- Two of these carry the hinge pin of a combat robot's flipping wedge, one at each side of the front wall.
- Datum: the wall's front face, the hinge's height and the robot's middle.
- Pin: 11.92 mm, across the robot, 16 mm ahead of the wall.
- The wedge's bearing ends 95.5 mm from the middle; the bracket should start at 96.
- Fixing: M6 screws into the frame's post through the wall, 113 mm from the middle, 37 mm above and below the pin.
- Beyond the bracket come a washer, 24 mm across and 2.5 mm thick, and a clip on the pin.
- Below the bracket the frame's bottom rail stands 3 mm out from the wall, with its top 53 mm below the pin.
- Load: 1,300 N per bracket in any direction, from landings.
- The two holes must line up well enough for the pin to slide through by hand.
- Two a year.

A face against the wall and a face across the pin make an angle, so I saw 104 mm of square-edged 30 x 30 x 3 mm mild steel angle. Ordinary rolled angle won't do: its inside radius, about 5 mm, would hold the washer off the web. The web stands 96 mm from the robot's middle and the flange points outward, over the post.

Pulled forward, the flange bends between web and screws: 1,300 N x 15.5 mm = 20 N m over a section, less the two screw holes, of (104 - 2 x 6.6) x 3² / 6 = 136 mm³, or about 148 MPa, where mild steel yields at 235. An outward push on the web, 14.5 mm ahead of the flange's middle, bends the flange the same way, so the worst load slants forward and outward: its lever is √(15.5² + 14.5²) = 21.2 mm and the stress 1,300 x 21.2 / 136 = 203 MPa, which still holds. That is why the bracket is much longer than the pin needs. An upward load, 16 mm out, adds only 1,300 x 16 / 74 = 280 N to a screw.

The pin's hole is drilled and reamed to 12 mm in a jig, so that both brackets agree, with a 0.5 mm lead-in on the inner face. The screw holes are 6.6 mm, which leaves play to line the pair up on the pin before tightening.

The part in FreeCAD (millimetres):

```python
"""Hinge bracket.

x runs along the bracket from the hinge's height, y outward from the web's inner face, which is 96 mm from the robot's middle,
and z forward from the wall's front face. HINGE_X and WALL_X are distances from the robot's axle.
"""

import FreeCAD as App
import Part
from FreeCAD import Vector

HALF_L = 220
LEG = 30
ANGLE_T = 3
END_T = 2
WALL_X = HALF_L + END_T
CLEAR = {3: 3.4, 4: 4.5, 5: 5.5, 6: 6.6, 8: 9, 10: 11}
POST_SCREW_Y = 113
HINGE_X = -238
HINGE_D = 12
BRACKET_Y, BRACKET_L, BRACKET_SCREW_DZ = 96, 104, 37
LEAD_IN = 0.5
SIDES = (-1, 1)
UP = Vector(0, 0, 1)
LEFT = Vector(0, -1, 0)


def drill(d, mouths, way, depth):
    """Holes from each mouth along a direction."""
    return [Part.makeCylinder(d / 2, depth, mouth, way) for mouth in mouths]


def pin_hole(d, mouth, out, wall=ANGLE_T):
    """Reamed down through a plate, with a lead-in."""
    way = out * -1
    hole = Part.makeCylinder(d / 2, wall, mouth, way)
    lead_in = Part.makeCone(d / 2 + LEAD_IN, d / 2, LEAD_IN, mouth, way)
    return [hole, lead_in]


def angle_bar(length, flange, web, wall=ANGLE_T):
    """Angle along x about its middle: the flange lies along y, the web along z."""
    points = [(0, 0), (flange, 0), (flange, wall), (wall, wall), (wall, web), (0, web), (0, 0)]
    section = Part.Face(Part.makePolygon([Vector(-length / 2, y, z) for y, z in points]))
    return section.extrude(Vector(length, 0, 0))


def flange_holes(d, points, wall=ANGLE_T):
    return drill(d, [Vector(x, y, 0) for x, y in points], UP, wall)


bracket = angle_bar(BRACKET_L, LEG, LEG)
holes = pin_hole(HINGE_D, Vector(0, 0, -HINGE_X - WALL_X), LEFT)
holes += flange_holes(CLEAR[6], [(side * BRACKET_SCREW_DZ, POST_SCREW_Y - BRACKET_Y) for side in SIDES])
for hole in holes:
    bracket = bracket.cut(hole)

result = bracket.removeSplitter()
Part.show(result)
```
